In a permanent-magnet holding brake, the outer pole leads about 2.3 mWb from a ring magnet into a flat steel armature of 126 mm diameter, which it should hold with 1,300 N or more while the armature rubs on it at emergency stops. From the back of the inner pole's 126 mm flange, the magnet (104 x 77.2 x 3 mm) reaches to 3 mm and the rubbing plane lies at 23 mm; inside are the inner pole's 77 mm tube and a coil bobbin, 108.7 mm across and 13 mm long, from 9 mm on. Four M4 screws come through the flange on a 116 mm circle, and a 5 mm lead tube enters from the side, 15.5 mm behind the flange; the need is 6,000 a year.

Pull grows with the square of flux density, so the rubbing face is made narrow on purpose. A 4 mm bevel leaves 1,520 mm², which 2.3 mWb fills to 1.5 T for about 1,360 N. The full width would pull with only about 700 N.

Mild steel carries the flux well and is cheap to forge near to shape, then turn. The face is case-hardened against wear and ground level with the inner pole.

The 6 mm plate behind the magnet offers 2π × 52 × 6 = 1,960 mm², enough at 1.2 T. A lip 1.8 mm high centres the magnet and stops 1.2 mm short of the flange. Across that gap the coil can divert the flux to release the brake.

The wall round the coil is 8.5 mm thick. It takes the M4 threads, and a 5.1 mm hole 6 mm deep for the tube; from there a 4 mm hole leads to the coil.

The model, in OpenSCAD:

```openscad
// Brake outer pole.
//
// z = 0 is the lip's front face, 1.2 mm behind the inner pole's flange; the rubbing face is at z = -21.8.

$fn = 96;

LEAD = 0.5;  // lead-in chamfers
PITCH = 0.7;  // M4
TAP_DRILL = 3.3;  // M4
DRILL_POINT = 140;
BRAKE_D = 126;
BRAKE_L = 31;
POLE_FLANGE_T = 8;
OUTER_POLE_BORE = 109;
BYPASS_D = 79;
POLE_PLATE_T = 6;
POLE_LIP = 1.8;
POLE_BEVEL = 4;
RING_MAGNET = [77.2, 104, 3];
POLE_PCD = 116;
POLE_THREAD = 9;
COIL_D = 105;
COIL_LEAD_Z = -14.3;
OUTER_POLE_FROM = POLE_FLANGE_T + RING_MAGNET[2] - POLE_LIP;
OUTER_POLE_L = BRAKE_L - OUTER_POLE_FROM;
LEAD_TUBE_D = 5;
LEAD_TUBE_WALL = 0.5;
LEAD_TUBE_SUNK = 6;
LEAD_TUBE_PLAY = 0.1;
LEAD_TUBE_BORE = LEAD_TUBE_D - 2 * LEAD_TUBE_WALL;
eps = 1;

// The corners of a contour, with each chamfer as two points.
function chamfered(points) = [
    for (i = [0 : len(points) - 1])
        let (n = len(points), point = points[i], here = [point[0], point[1]])
        each (len(point) > 2
            ? [for (p = [points[(i + n - 1) % n], points[(i + 1) % n]])
                let (way = [p[0], p[1]] - here)
                here + way / norm(way) * point[2]]
            : [here])
];

function drill_depth(thread) = thread + 2 * PITCH;

function drill_tip(diameter) = diameter / 2 / tan(DRILL_POINT / 2);

// A tapped or reamed hole below z = 0, with what its drill leaves beyond it.
module blind_hole(diameter, depth, drill, drilled) {
    rotate_extrude()
        polygon([
            [0, eps], [diameter / 2, eps], [diameter / 2, -depth],
            [drill / 2, -depth], [drill / 2, -drilled],
            [0, -drilled - drill_tip(drill)]
        ]);
}

module tapped_hole(size, thread) {
    blind_hole(size, thread, TAP_DRILL, drill_depth(thread));
}

// A counterbored hole down from z = 0.
module coil_lead_hole() {
    depth = (BRAKE_D - COIL_D) / 2;
    translate([0, 0, -depth])
        cylinder(d = LEAD_TUBE_BORE, h = depth + eps);
    translate([0, 0, -LEAD_TUBE_SUNK])
        cylinder(d = LEAD_TUBE_D + LEAD_TUBE_PLAY, h = LEAD_TUBE_SUNK + eps);
}

MAGNET_SEAT = [
    [BYPASS_D / 2, -POLE_LIP],
    [(RING_MAGNET[1] + 0.2) / 2, -POLE_LIP],
    [(RING_MAGNET[1] + 0.2) / 2, 0, 0.3]
];
COIL_ROOM = [
    [OUTER_POLE_BORE / 2, -OUTER_POLE_L, POLE_BEVEL],
    [OUTER_POLE_BORE / 2, -POLE_LIP - POLE_PLATE_T],
    [BYPASS_D / 2, -POLE_LIP - POLE_PLATE_T]
];

difference() {
    rotate_extrude($fn = 360)
        polygon(chamfered(concat(
            MAGNET_SEAT,
            [[BRAKE_D / 2, 0, LEAD], [BRAKE_D / 2, -OUTER_POLE_L, LEAD]],
            COIL_ROOM
        )));
    for (k = [0 : 3])
        rotate([0, 0, 45 + k * 90])
            translate([POLE_PCD / 2, 0, 0])
                tapped_hole(4, POLE_THREAD);
    translate([0, BRAKE_D / 2, COIL_LEAD_Z])
        rotate([-90, 0, 0])
            coil_lead_hole();
}
```
